- The plug of a pressure switch, for a form A cable socket. Datum: plug face, centre, z up.
- Metal to hold: contact blades 9 from the axis at 0°, 90° and 180°, earth blade at 270°, all 0.8 thick; their solder eyes lie at z = -7. A threaded insert, M3, 4 across and 4 long, on the axis.
- Housing: rim at -2.8, mouth 23.6 across with its floor at -5.5. An O-ring, 21 x 1.2, seals in this mouth.
- Ring nut: lip 1.5 thick with a 24 hole, flush with the face, presses with 370 N and drags with up to 2 N m.
- Switch carrier: 46° slots at 225° and 315°, diameters 18.6 to 22.2, from -9.2 to -12.7.
- Microswitch, on the 90° side: case 12.8 wide, from y = 3.5 to 9.3, top at -8.7; its pins reach up to -5.9.
- A 2 mm key passes down the axis to a screw, which must be stopped at -7.5.
- 250 V. IP65 with the cable socket, its gasket and its screw fitted; without them the way through the insert is open. 20,000 a year.

Blades and insert must be tight, insulated and exactly placed, so I mould PA6-GF30 V0 round them.

The flange is 25.6 mm across and 1.3 mm thick, and lies between housing and nut. Under it a 21.7 mm spigot squeezes the O-ring by 22%. This spigot has no draft, so the squeeze is even.

Turning the nut would twist the leads. Two 44° keys therefore reach down to -12.2, 3 mm into the carrier's slots. They lie 90° apart, as the slots do, and the microswitch bars the other ways in, so the plug enters one way only. At 2 N m each key takes about 100 N.

A central boss, 6.5 mm across, ends at -7.5 and stops the screw; the way through it stays open for the key. It widens to 13 mm under the flange.

Each lug is covered by 0.9 mm of plastic down to the skirt's end at -5.8. The eyes stand clear below, where an iron can reach them.

The part in FreeCAD (millimetres):

```python
"""Terminal base."""

import math

import FreeCAD as App
import Part
from FreeCAD import Vector

DRAFT = 0.5
ROOT_R = 0.5
BREAK = 0.3  # broken edges
KEYS = (225, 315)
KEY_ARC = 44
SPIGOT_D = 21.7
MOUTH_D = 23.6
LIP_T = 1.5
COLLAR_D, COLLAR_H, COLLAR_HOLE = 4.8, 0.7, 3.2
FACE_D, FLANGE_D, FLANGE_T, PLAY = 23.7, 25.6, 1.3, 0.2
STEP_H, SKIRT_H, SKIRT_BORE, KEY_L = 1.1, 3, 18.6, 6.4
INSERT_D = 4
INSERT_L = 4
BOSS_D, BOSS_H, HAUNCH_D, HAUNCH_H = 6.5, 7.5, 13, 5  # keeps the adjusting screw below the socket's screw, 8 down at 5 bar
BLADE_SPAN, BLADE_T = 18, 0.8
CONTACTS, EARTH = (90, -90, 0), 180  # degrees from +Y, the microswitch's side: blades 1, 2, 3 and earth
CONTACT_W, CONTACT_DEPTH, CONTACT_H, BEND_R = 5, 2.1, 10.3, 0.65  # channel section, where the standard has a flat 6.3 x 0.8
EARTH_W, EARTH_H = 6.3, 12.8
ROOT_H, WAIST_W, LUG_W, LUG_L = 1.6, 1.4, 2.6, SKIRT_H + 2.5  # the eye stands clear of the skirt for soldering
LUG_COVER = 0.9  # plastic round each lug, down to the end of the skirt
BASE_T = LIP_T + FLANGE_T
UP = Vector(0, 0, 1)


def section(*points):
    """Half section of a round piece, from (diameter, height) points."""
    corners = [Vector(d / 2, 0, z) for d, z in points]
    return Part.Face(Part.makePolygon(corners + corners[:1]))


def lean(height, draft=DRAFT):
    """What the draft takes off a diameter over this height."""
    return 2 * height * math.tan(math.radians(draft))


def rounded_rectangle(width, length, radius, z):
    """Outline centred on the Z axis."""
    x, y = width / 2 - radius, length / 2 - radius
    centres = [(x, y), (-x, y), (-x, -y), (x, -y)]
    arcs = [Part.makeCircle(radius, Vector(cx, cy, z), UP, 90 * i, 90 * i + 90)
            for i, (cx, cy) in enumerate(centres)]
    edges = []
    for i, arc in enumerate(arcs):
        following = arcs[(i + 1) % 4]
        edges += [arc, Part.makeLine(arc.Vertexes[-1].Point, following.Vertexes[0].Point)]
    return Part.Wire(edges)


def key_sector(inner_d, outer_d, arc, inset, z):
    """Outline of one of the plug's keys, with radial flanks, drawn in by the inset."""
    centre = Vector(0, 0, z)
    inner, outer = inner_d / 2 + inset, outer_d / 2 - inset
    inner_a = arc / 2 - math.degrees(math.asin(inset / inner))
    outer_a = arc / 2 - math.degrees(math.asin(inset / outer))

    def flank(side):
        a, b = math.radians(side * inner_a), math.radians(side * outer_a)
        return Part.makeLine(Vector(inner * math.cos(a), inner * math.sin(a), z),
                             Vector(outer * math.cos(b), outer * math.sin(b), z))

    return Part.Wire([
        Part.makeCircle(outer, centre, UP, -outer_a, 0),
        Part.makeCircle(outer, centre, UP, 0, outer_a),
        flank(1),
        Part.makeCircle(inner, centre, UP, 0, inner_a),
        Part.makeCircle(inner, centre, UP, -inner_a, 0),
        flank(-1),
    ])


def blade_lug():
    """Below a blade: a waist that keys it in the plastic, and a solder lug."""
    waist = Part.makeBox(WAIST_W, BLADE_T, BASE_T - ROOT_H, Vector(-WAIST_W / 2, -BLADE_T / 2, -BASE_T))
    lug = Part.makeBox(LUG_W, BLADE_T, LUG_L, Vector(-LUG_W / 2, -BLADE_T / 2, -BASE_T - LUG_L))
    return waist.fuse(lug)


def make_earth_blade():
    blade = Part.makeBox(EARTH_W, BLADE_T, EARTH_H + ROOT_H, Vector(-EARTH_W / 2, -BLADE_T / 2, -ROOT_H))
    return blade.fuse(blade_lug()).removeSplitter()


def make_contact_blade():
    # channel, open toward the middle of the plug
    height = ROOT_H + CONTACT_H
    outer = Part.Face(rounded_rectangle(CONTACT_W, 2 * CONTACT_DEPTH, BEND_R + BLADE_T, -ROOT_H))
    inner = Part.Face(rounded_rectangle(CONTACT_W - 2 * BLADE_T, 2 * (CONTACT_DEPTH - BLADE_T), BEND_R, -ROOT_H))
    tube = outer.extrude(UP * height).cut(inner.extrude(UP * height))
    channel = tube.common(Part.makeBox(2 * CONTACT_W, 2 * CONTACT_DEPTH, height, Vector(-CONTACT_W, 0, -ROOT_H)))
    channel = channel.translated(Vector(0, BLADE_T / 2 - CONTACT_DEPTH, 0))
    return channel.fuse(blade_lug()).removeSplitter()


def blade_place(angle):
    turn = App.Placement(Vector(0, 0, 0), App.Rotation(UP, angle))
    return (turn * App.Placement(Vector(0, BLADE_SPAN / 2, 0), App.Rotation())).toMatrix()


blades = [make_contact_blade().transformed(blade_place(angle)) for angle in CONTACTS]
blades.append(make_earth_blade().transformed(blade_place(EARTH)))
step, bottom = -BASE_T - STEP_H, -BASE_T - SKIRT_H

base = section(
    (COLLAR_HOLE, COLLAR_H), (COLLAR_D, COLLAR_H), (COLLAR_D + COLLAR_H, 0), (FACE_D - lean(LIP_T), 0), (FACE_D, -LIP_T),
    (FLANGE_D - lean(FLANGE_T), -LIP_T), (FLANGE_D, -BASE_T), (MOUTH_D - PLAY, -BASE_T), (MOUTH_D - PLAY - lean(STEP_H), step),
    (SPIGOT_D, step), (SPIGOT_D, bottom + BREAK), (SPIGOT_D - BREAK, bottom), (SKIRT_BORE, bottom),
    (SKIRT_BORE - lean(SKIRT_H), -BASE_T), (HAUNCH_D, -BASE_T), (BOSS_D, -HAUNCH_H), (BOSS_D - lean(BOSS_H - HAUNCH_H), -BOSS_H),
    (COLLAR_HOLE + lean(BOSS_H - INSERT_L), -BOSS_H), (COLLAR_HOLE, -INSERT_L), (INSERT_D, -INSERT_L), (INSERT_D, 0), (COLLAR_HOLE, 0),
).revolve(Vector(0, 0, 0), UP, 360)

# covers round the lugs
cover_w, cover_t, spread = LUG_W + 2 * LUG_COVER, BLADE_T + 2 * LUG_COVER, lean(SKIRT_H)
cover = Part.makeLoft([
    rounded_rectangle(cover_w, cover_t, ROOT_R, bottom),
    rounded_rectangle(cover_w + spread, cover_t + spread, ROOT_R + spread / 2, -BASE_T),
], True, True)
covers = [cover.transformed(blade_place(angle)) for angle in (*CONTACTS, EARTH)]

# keys
key = Part.makeLoft([
    key_sector(SKIRT_BORE, SPIGOT_D - BREAK, KEY_ARC, 0, bottom),
    key_sector(SKIRT_BORE, SPIGOT_D - BREAK, KEY_ARC, lean(KEY_L) / 2, bottom - KEY_L),
], True, True)
keys = [key.rotated(Vector(0, 0, 0), UP, angle) for angle in KEYS]

base = base.multiFuse(covers + keys).removeSplitter()
result = base.cut(blades).removeSplitter()
Part.show(result)
```
